The shaft carries a servo motor's rotor and is its output: 87.5 N m peak, 1,764 N sideways at mid-extension, 588 N axially; 5,000 a year. Positions run from the mounting face, minus outward. The end is standard: 42 h6 to -113, 12 mm keyway 5 deep and 90 long, M16 thread. An oil seal for 45 mm runs from -3.5 to 4.5. A bearing of 45 mm bore, 8 to 27, locates the shaft both ways. The core and its rings, bore about 49.98, sit from 41 to 189; the core itself, 45 to 185, is clocked by a 5.8 mm tab that reaches in to 23 mm from the axis. A brake hub of 42 mm bore, 207 to 235, has a 12 x 8 x 25 key and a 1.75 mm circlip behind it. A bearing of 35 mm bore sits from 246 to 263. An encoder of 10 mm bore seats at 273, clocked to the tab, under a central M4 screw.

Everything behind the collar goes on from the rear, so the diameters fall that way: 50.04 for the core, 42.05 for the hub, 35.01 for the bearing, 9.98 for the encoder. The core gets about 0.06 mm of press and the hub 0.05 mm.

The front bearing comes from the other side, over the seal's track. The track is 44.9 mm, so the bearing passes without scratching it, and a 30° ramp leads the lip on. A 54 mm collar stops the bearing on one side, a circlip groove on the other.

That groove is the weak section: 1,764 N x 64.5 mm on 42.5 mm gives 15 MPa in bending, plus 6 MPa in torsion. C45 is ample. It is turned from heat-treated bar; the track is hardened and the seats are ground.

A 6 mm groove takes the core's tab. The flat on the encoder's stub lies in line with it.

The model, in FreeCAD:

```python
"""Shaft."""

import math

import FreeCAD as App
import Part
from FreeCAD import Vector

FRONT_BEARING, FRONT_BEARING_AT = (45, 85, 19), 8  # 6209
REAR_BEARING, REAR_BEARING_AT = (35, 72, 17), 246  # 6207
BEARING_END = FRONT_BEARING_AT + FRONT_BEARING[2]
SHAFT_D, SHAFT_OUT, SHAFT_USABLE = 41.99, 113, 108.5
KEY_W, KEY_H, KEYWAY_W, KEYWAY_DEPTH, KEYWAY_L = 12, 8, 11.98, 5, 90
END_THREAD, END_THREAD_L, TIP_CHAMFER, SHAFT_CHAMFER = 16, 32, 1, 0.5
K5 = 0.01  # bearing seats over size
TRACK_D, TRACK_LEAD_IN = 44.9, 30  # seal track 45 h11, which the bearing passes without touching; lead-in to DIN 3760
COLLAR_D, CORE_SEAT_D, NECK_D, HUB_SEAT_D, SPACER_D, STUB_D = 54, 50.04, 45, 42.05, 24, 9.98
STUB_AT, STUB_L, STUB_THREAD = 273, 9, 10
STUB_FLAT, STUB_FLAT_L = 4, 6  # in line with the rotor's tab groove: clocks the encoder to the magnets
CLIP_GROOVE_W = 1.85
CLIP_DEPTH = 1.25
TAB_GROOVE_W = 6
TAB_GROOVE_R = 22.7
STACK_AT, STACK_L = 45, 140
STACK_END = STACK_AT + STACK_L
BALANCE_T = 4
HUB_AT = 207
HUB_L = 28
HUB_END_PLAY = 0.2
HUB_BORE = 42
HUB_KEY_L = 25
ENCODER_BORE = 10


def section(corners):
    """Half the section of a round piece, through corners (radius, z)."""
    points = [Vector(r, 0, z) for r, z in corners]
    return Part.Face(Part.makePolygon(points + points[:1]))


def ring(outer, inner, z, height):
    base = Vector(0, 0, z)
    return Part.makeCylinder(outer / 2, height, base).cut(Part.makeCylinder(inner / 2, height, base))


SEAT_F, SEAT_R = FRONT_BEARING[0] + K5, REAR_BEARING[0] + K5
SHAFT_STEPS = [(SHAFT_D, -SHAFT_OUT), (TRACK_D, SHAFT_USABLE - SHAFT_OUT), (SEAT_F, FRONT_BEARING_AT), (COLLAR_D, BEARING_END),
               (CORE_SEAT_D, STACK_AT - BALANCE_T), (NECK_D, STACK_END + BALANCE_T + 2), (HUB_SEAT_D, HUB_AT), (SEAT_R, REAR_BEARING_AT),
               (SPACER_D, REAR_BEARING_AT + REAR_BEARING[2] + 1), (STUB_D, STUB_AT)]  # diameter, where it starts
SHAFT_END = STUB_AT + STUB_L
SHAFT_STEP_ENDS = [z for _, z in SHAFT_STEPS[1:]] + [SHAFT_END]
CLIP_GROOVES = [(FRONT_BEARING[0], FRONT_BEARING_AT - CLIP_GROOVE_W), (HUB_BORE, HUB_AT + HUB_L + HUB_END_PLAY)]
TAB_GROOVE_FROM = STACK_AT - TAB_GROOVE_W / 2 - 0.5


def shaft_outline():
    """The stepped outline from tip to stub, with a lead-in on every step."""
    points, radii = [], [0, *(d / 2 for d, _ in SHAFT_STEPS), 0]
    for k, ((d, start), end) in enumerate(zip(SHAFT_STEPS, SHAFT_STEP_ENDS)):
        r, lead = d / 2, SHAFT_CHAMFER if k else TIP_CHAMFER
        if d in (TRACK_D, SEAT_F):  # a ramp from the diameter before
            points += [(r, start + (r - radii[k]) / math.tan(math.radians(TRACK_LEAD_IN)))]
        else:
            points += [(r - lead, start), (r, start + lead)] if r > radii[k] else [(r, start)]
        points += [(r, end - SHAFT_CHAMFER), (r - SHAFT_CHAMFER, end)] if r > radii[k + 2] else [(r, end)]
    return points


def keyway(start, end, width, floor):
    r = width / 2
    a, b = Vector(-r, floor, start + r), Vector(r, floor, start + r)
    c, d = Vector(r, floor, end - r), Vector(-r, floor, end - r)
    wire = Part.Wire([
        Part.Arc(a, Vector(0, floor, start), b).toShape(),
        Part.LineSegment(b, c).toShape(),
        Part.Arc(c, Vector(0, floor, end), d).toShape(),
        Part.LineSegment(d, a).toShape(),
    ])
    return Part.Face(wire).extrude(Vector(0, KEY_H, 0))


def stub_flat():
    return Part.makeBox(ENCODER_BORE, ENCODER_BORE / 2 - STUB_FLAT + 1, STUB_FLAT_L,
                        Vector(-ENCODER_BORE / 2, STUB_FLAT, SHAFT_END - STUB_FLAT_L))


def countersunk_hole(shape, radius, sink_radius, depth, angle, base, direction):
    """Cut a countersunk hole into shape, from base along direction."""
    sink_depth = sink_radius / math.tan(math.radians(angle / 2))
    shape = shape.cut(Part.makeCylinder(radius, depth, base, direction))
    return shape.cut(Part.makeCone(sink_radius, 0, sink_depth, base, direction))


part = section([(0, -SHAFT_OUT), *shaft_outline(), (0, SHAFT_END)]).revolve(Vector(0, 0, 0), Vector(0, 0, 1), 360)
for diameter, z in CLIP_GROOVES:
    part = part.cut(ring(COLLAR_D, diameter - 2 * CLIP_DEPTH, z, CLIP_GROOVE_W))
floor = HUB_BORE / 2 - KEYWAY_DEPTH
part = part.cut(keyway(-SHAFT_OUT - KEY_W, KEYWAY_L - SHAFT_OUT, KEYWAY_W, floor))
part = part.cut(keyway(HUB_AT + 1, HUB_AT + 1 + HUB_KEY_L, KEYWAY_W, floor))
part = part.cut(keyway(TAB_GROOVE_FROM, STACK_END + 12, TAB_GROOVE_W, TAB_GROOVE_R))
part = part.cut(stub_flat())
part = countersunk_hole(part, END_THREAD / 2, END_THREAD / 2 + 1, END_THREAD_L, 60, Vector(0, 0, -SHAFT_OUT), Vector(0, 0, 1))
part = countersunk_hole(part, 2, 2.5, STUB_THREAD, 60, Vector(0, 0, SHAFT_END), Vector(0, 0, -1))

result = part.removeSplitter()
Part.show(result)
```
